- Turns in a harrow's jack to raise and lower the frame. Heights are from the shoulder that carries the load.
- Above the shoulder: a stack 30 mm high, with a 13 mm bore washer at the bottom and a 12 mm bore thrust bearing in it, then 1 mm of play, then a crank hub with a 12.1 mm bore, 22 mm deep. An M6 bolt crosses hub and screw at 42 mm.
- Nut: Tr 20 × 4, 30 mm long. Its top travels from 0 to 215 mm below the shoulder.
- Lower end: must hold a stop washer, 13 mm bore and 6 mm thick, under an M12 lock nut 14.4 mm high.
- Room below: 331 mm, in a 39 mm bore.
- Loads: 1,500 N down, 3 N m of torque, and 40 N m of bending above the shoulder if someone leans on the crank.
- Damp, greased. 1,000 a year.

Bending settles the material. On a 12 mm journal, 40 N m gives 40,000 / 168 mm³ = 238 MPa, which is already the yield of S235. C45 carries it.

The screw is cut from 20 mm bar. The thread runs 215 + 30 = 245 mm, just the travel plus the nut. Its crests are skimmed to 19.94 mm to leave room for zinc plating. The step from 20 to 12 mm is the shoulder. The thread runs out through its face, so only the 15.5 mm root is counted: outside the washer's 13 mm bore that leaves 56 mm², and 1,500 N on it is 27 MPa, which is little for C45.

The journal is 11.97 mm, to slip through bearing and hub, and 52 mm long, so it ends 1 mm short of the bottom of the hub's bore. A 6.5 mm cross hole at 42 mm takes the bolt.

Below the thread a 12 mm tail, 23 mm long, holds the washer and lock nut. Its own shoulder lets the nut pull up tight. The M12 thread starts inside the washer's thickness, so the nut always clamps.

The part in OpenSCAD (millimetres):

```openscad
// Lead screw. Journal above z = 0, trapezoidal thread below it, and a threaded tail for the travel stop.

$fn = 96;

PLATE = 6;
HOLE_6 = 6.5;
EDGE = 1;
LEAD_IN = 2;
BIG_12 = [13, 37, 3];
THICK_12 = [13, 30, 6];
JACK_TOP = 672;
SCREW_D = 20;
JOURNAL_D = 12;
NUT_L = 30;
SCREW_CREST = SCREW_D - 0.06;  // within tolerance 4h, with room for the zinc
THRUST_H = 9;
WHEELS_UP = 90;
WHEELS_DOWN = 125;
STOP_M = 12;
STOP_L = 23;
CROSS_BOLT_Z = 11;
CRANK_HUB_BORE = 22;
HUB_PLAY = 1;
SHOULDER_Z = JACK_TOP - PLATE - THRUST_H - 2 * THICK_12[2];
SCREW_L = WHEELS_UP + NUT_L + WHEELS_DOWN;
CRANK_HUB_Z = JACK_TOP + BIG_12[2] + HUB_PLAY;
JOURNAL_L = CRANK_HUB_Z + CRANK_HUB_BORE - 1 - SHOULDER_Z;
CROSS_HOLE = CRANK_HUB_Z + CROSS_BOLT_Z - SHOULDER_Z;
JOURNAL = JOURNAL_D - 0.03;

r = SCREW_CREST / 2;
j = JOURNAL / 2;
s = STOP_M / 2;
tip = -SCREW_L - STOP_L;

// A profile of [radius, z] about the z axis.
module turned(profile) {
    rotate_extrude() polygon(profile);
}

module screw() {
    turned([
        [0, JOURNAL_L], [j - EDGE, JOURNAL_L], [j, JOURNAL_L - EDGE], [j, 0],
        [r, 0], [r, LEAD_IN - SCREW_L], [r - LEAD_IN, -SCREW_L],
        [s, -SCREW_L], [s, tip + EDGE], [s - EDGE, tip], [0, tip]
    ]);
}

module cross_hole() {
    translate([0, 0, CROSS_HOLE])
        rotate([90, 0, 0])
            cylinder(h = 2 * JOURNAL_D, d = HOLE_6, center = true);
}

difference() {
    screw();
    cross_hole();
}
```
